- A slipping brake in a robot joint has a star clamped between two friction linings on a shaft. This part backs a lining and must turn with the shaft.
- Shaft: 30 mm diameter with two flats, 28.4 mm across.
- Lining: 30.2 mm inside, 42 mm outside, dry.
- On its other side bears either a wave spring, 31 to 38 mm diameter, or a circlip on the shaft.
- Clamping force 135 N. The lining drags on this part with up to 1.3 N m, either way.
- It has to slide along the shaft as the linings wear.
- Thickness adds to a short stack, so both thickness and its scatter should be small.
- Two per joint, three joints: 12,000 a year.

Without a positive hold the washer would creep round and wear the spring or circlip instead of the lining. So its bore copies the shaft: 30.2 mm round, with two flats 28.6 mm apart. That leaves 0.1 mm a side, enough to slide.

The flats are only about 9.7 mm long, and once the play is taken up the shaft's corners press on them 9.1 mm apart. So 1.3 N m puts 1,300 / 9.1 = 143 N on each end of the couple, on the edge of a thin sheet. Soft steel would be upset there; hardened spring steel strip holds its edge.

The washer is 0.46 mm thick and 42 mm across, so it supports the lining to its rim. Strip has an even thickness, which keeps the spring's force even. A compound die blanks bore and rim together, concentric and flat, and 12,000 a year carry its cost. Blanking leaves a burr on one face, which would cut into the lining, so the washers are tumbled to take it off. Both faces are then alike, so it can't be fitted the wrong way up.

The model, in FreeCAD:

```python
"""Large pressure washer."""

import FreeCAD as App
import Part
from FreeCAD import Vector

BACKING = 0.46
DRIVE_FLAT = 0.8  # two flats on the shaft turn the pressure washers, and take the encoder's set screw

# frameless motor, shaft and cable tube
journal = 30
# brake, encoders and wire ways
lining = 42

shaft_flats = journal - 2 * DRIVE_FLAT

width = shaft_flats + 0.2
bore = Part.makeCylinder(journal / 2 + 0.1, BACKING).common(
    Part.makeBox(width, lining, BACKING, Vector(-width / 2, -lining / 2, 0))
)
washer = Part.makeCylinder(lining / 2, BACKING).cut(bore)

result = washer
Part.show(result)
```
